The battery of a quadcopter rides on this top plate, which also closes the body. Positions are in mm from the body's centre, y to the rear.

- It rests on eight posts with M3 threads at (±22.5, -144), (±28.5, ±52.5) and (±18.5, 184).
- A battery of up to 3 kg is held by 25 mm straps. Without payload the craft weighs about 5 kg with its battery, and its full thrust of 200 N gives 4 g. The battery then presses with 120 N.
- Two camera plates, 3 mm thick, stand below the nose. Each has a tab 6 mm long and 1.3 mm high at (±13.6, -154), to be held sideways and pressed down.
- Two 5 mm battery leads rise through the tail on the centreline, near y = 180.
- Propellers of 330 mm diameter turn about (±215, ±213), just above deck height. Keep out of their discs.
- Dry outdoor use; 1,500 a year.

The propeller discs leave a long, narrow strip, so the deck is 366.5 mm long and at most 74 mm wide. It stays more than 20 mm outside the discs.

Routed 3 mm phenolic laminate is enough for the battery. The worst place is the 131.5 mm span between the inner and tail posts, where two strap slots leave about 37 mm of width. If all 120 N stood at mid-span, the stress would be 120 x 131.5 / 4 / (37 x 3² / 6) = 71 MPa. Such laminate breaks in bending at about 100 MPa, and a real battery spreads its load.

Eight slots in four pairs take the straps, so the battery can shift to balance the craft. Each passes a 25 mm strap.

The camera tabs enter blind pockets, 1.5 mm deep, cut from below. The tabs never touch the pocket floor, so the deck presses on the plates' shoulders. They and all through cuts are routed with the underside up. The screw holes are chamfered on the top face too, which means turning the sheet over once. A notch at the tail, about 20 mm wide, passes the battery leads.

CAD program (FreeCAD, mm):

```python
"""Deck."""

import math

import FreeCAD as App
import Part
from FreeCAD import Vector

PLATE_T = 3
CORNERS = [(1, -1), (-1, -1), (-1, 1), (1, 1)]  # front left, front right, rear right, rear left
M3_CLEAR = 3.2
LEAD_IN = 0.3
NOSE_POST = (22.5, -144)
INNER_POST = (28.5, 52.5)
TAIL_POST = (18.5, 184)
DECK_EDGE = [(11, -172.5, 3), (14, -175.5, 3), (18.5, -175.5, 3), (25, -168.5, 4), (25, -151, 4), (29.5, -146, 4), (29.5, -78, 4), (37, -70, 5), (37, -37, 5), (32, -30, 4),
             (32, 30, 4), (37, 37, 5), (37, 70, 5), (29.5, 78, 4), (29.5, 159, 4), (25.5, 163, 4), (25.5, 191, 6.5), (11, 191, 6), (10, 178, 4), (6, 174, 4)]
INNER_SLOT = [(5.5, 39, 1.1), (15.5, 47.5, 1.5), (15.5, 79.5, 1.1), (5.5, 70.5, 1.5)]
OUTER_SLOT = [(5.5, 100, 1.1), (16.5, 109, 1.5), (12, 133, 1.5), (5.5, 136.5, 1.1)]
DECK_OPENING = [(4.5, -16, 2), (10.5, -10, 2), (10.5, 10, 2), (4.5, 16, 2)]
CAMERA_W = 19
PAD_FITTED = 2.6
CHEEK_X = CAMERA_W / 2 + PAD_FITTED
HEAD_TAB = -154
TAB_W = 6
TAB_PLAY = 0.1
RELIEF_R = 1.1
TAB_POCKET = 1.5
SLOT_W, SLOT_L = PLATE_T + TAB_PLAY, TAB_W + TAB_PLAY


def outline(corners, z=0):
    """A face from (x, y, corner radius)."""
    points = [Vector(x, y, z) for x, y, r in corners]
    arcs = []
    for i, p in enumerate(points):
        r = corners[i][2]
        back = (points[i - 1] - p).normalize()
        ahead = (points[(i + 1) % len(points)] - p).normalize()
        half = back.getAngle(ahead) / 2
        inward = (back + ahead).normalize()
        reach = r / math.tan(half)
        arcs.append((p + back * reach, p + inward * (r / math.sin(half) - r), p + ahead * reach))
    edges = []
    for i, arc in enumerate(arcs):
        edges.append(Part.LineSegment(arcs[i - 1][2], arc[0]).toShape())
        edges.append(Part.Arc(*arc).toShape())
    return Part.Face(Part.Wire(edges))


def flipped(corners, sx=1, sy=1):
    return [(sx * x, sy * y, r) for x, y, r in corners]


def both_sides(half):
    return half + flipped(half, sx=-1)[::-1]


def pair(point):
    return [(sx * point[0], point[1]) for sx in (1, -1)]


def four(point):
    return [(sx * point[0], sy * point[1]) for sx, sy in CORNERS]


END_POSTS = pair(NOSE_POST) + pair(TAIL_POST)
TAB_X = CHEEK_X + PLATE_T / 2


def mouths(shape, *diameters):
    """The full circles of these diameters among a part's edges."""
    return [e for e in shape.Edges if isinstance(e.Curve, Part.Circle) and len(e.Vertexes) == 1
            and any(math.isclose(2 * e.Curve.Radius, d, abs_tol=1e-6) for d in diameters)]


def tab_slots(y):
    """The cutter's reliefs lie in the long sides, so that the tab bears on flat ends."""
    w, l, r = SLOT_W / 2, SLOT_L / 2, RELIEF_R
    slots = []
    for cx, cy in pair((TAB_X, y)):
        def at(dx, dy):
            return Vector(cx + dx, cy + dy, 0)

        edges = [
            Part.LineSegment(at(-w, l), at(w, l)),
            Part.Arc(at(w, l), at(w + r, l - r), at(w, l - 2 * r)),
            Part.LineSegment(at(w, l - 2 * r), at(w, -l + 2 * r)),
            Part.Arc(at(w, -l + 2 * r), at(w + r, -l + r), at(w, -l)),
            Part.LineSegment(at(w, -l), at(-w, -l)),
            Part.Arc(at(-w, -l), at(-w - r, -l + r), at(-w, -l + 2 * r)),
            Part.LineSegment(at(-w, -l + 2 * r), at(-w, l - 2 * r)),
            Part.Arc(at(-w, l - 2 * r), at(-w - r, l - r), at(-w, l)),
        ]
        face = Part.Face(Part.Wire([e.toShape() for e in edges]))
        slots.append(face.extrude(Vector(0, 0, TAB_POCKET)))
    return slots


def slot_mouths(y):
    tapered = []
    for cx, cy in pair((TAB_X, y)):
        wires = []
        for z, grow in ((0, LEAD_IN), (LEAD_IN, 0)):
            w, l = SLOT_W / 2 + grow, SLOT_L / 2 + grow
            r = RELIEF_R - z
            corners = [(cx + sx * w, cy + sy * l, r) for sx, sy in CORNERS]
            wires.append(outline(corners, z).OuterWire)
        tapered.append(Part.makeLoft(wires, True, True))
    return tapered


up = Vector(0, 0, PLATE_T)
deck = outline(both_sides(DECK_EDGE)).extrude(up)
deck = deck.cut(outline(both_sides(DECK_OPENING)).extrude(up))
for slot in (INNER_SLOT, OUTER_SLOT):  # for 25 mm battery straps
    for sx, sy in CORNERS:
        deck = deck.cut(outline(flipped(slot, sx, sy)).extrude(up))
for pocket in tab_slots(HEAD_TAB):  # blind from below
    deck = deck.cut(pocket)
for mouth in slot_mouths(HEAD_TAB):
    deck = deck.cut(mouth)
for x, y in END_POSTS + four(INNER_POST):
    deck = deck.cut(Part.makeCylinder(M3_CLEAR / 2, PLATE_T, Vector(x, y, 0)))
deck = deck.makeChamfer(LEAD_IN, mouths(deck, M3_CLEAR))

result = deck
Part.show(result)
```
